When a trombone's hand slide closes, the mouth of its lower outer tube disappears into this barrel and lands on cork. Measure from the barrel's bell end.

- A spigot 16.5 mm across is soldered in from 0 to 12 mm.
- A cork ring, 17.1 mm across when free, must stay put by its own squeeze from 12 to 15 mm.
- The moving tube is 14.3 mm across. Its end ring, 16 mm across and 8 mm long, comes in from the front and stops at 15 mm. It must enter without catching.
- A brace foot curved for 18 mm, 26 mm long, is soldered outside with its centre at 15 mm. It may pull with 53 N.
- A flange on the moving tube comes back to 68 mm.
- 85 mm away stands a barrel that ends in a ring of 24.5 mm diameter at 65 mm. The pair should look balanced, with 55 mm left between them for fingers.
- 3,000 a year.

A single bore of 16.6 mm serves everything inside. It gives the spigot a solder gap of 0.05 mm a side, squeezes the cork by 0.5 mm on diameter, and lets the end ring pass with 0.3 mm a side. One reamed diameter is also the cheapest to make, so the part is turned from free-cutting C360 brass.

The outside is 18 mm where the brace foot sits, which leaves a 0.7 mm wall. The foot's centre is only 3 mm past the end of the spigot, so the thin wall carries little bending.

The length is 62 mm. This ends close to the neighbouring ring's 65 mm and stays 6 mm clear of the moving flange. The last 14 mm thickens to 21 mm, with a rounded 23 mm bead, which balances the ring by eye and stiffens the open mouth against dents. Between bead and ring 61 mm remains for the hand. A 0.3 mm chamfer inside the mouth guides the end ring in.

CAD program (FreeCAD, mm):

```python
"""Lower barrel."""

import FreeCAD as App
import Part
from FreeCAD import Vector

EDGE = 0.3  # chamfer of turned edges
BARREL_D = 18
LOWER_BARREL_L = 62
MOUTH_D, MOUTH_BEAD_D, MOUTH_L = 21, 23, 14
BARREL_BORE = 16.6
RING_END_L = 3

mouth = LOWER_BARREL_L - MOUTH_L


def rims(shape):
    """Circular edges of a turned shape."""
    return [e for e in shape.Edges if isinstance(e.Curve, Part.Circle)]


barrel = Part.makeCylinder(BARREL_D / 2, mouth)
barrel = barrel.makeChamfer(
    EDGE, [e for e in rims(barrel) if e.Curve.Center.z < mouth / 2]
)

ring = Part.makeCylinder(MOUTH_D / 2, MOUTH_L, Vector(0, 0, mouth))
ring = ring.makeChamfer(0.6, rims(ring))

bead = Part.makeCylinder(
    MOUTH_BEAD_D / 2, MOUTH_L - 2 * RING_END_L, Vector(0, 0, mouth + RING_END_L)
)
bead = bead.makeFillet(0.8, rims(bead))

bore = Part.makeCylinder(BARREL_BORE / 2, LOWER_BARREL_L)
bore_chamfer = Part.makeCone(
    BARREL_BORE / 2,
    BARREL_BORE / 2 + EDGE,
    EDGE,
    Vector(0, 0, LOWER_BARREL_L - EDGE),
)

result = barrel.fuse(ring).fuse(bead).cut(bore).cut(bore_chamfer).removeSplitter()
Part.show(result)
```
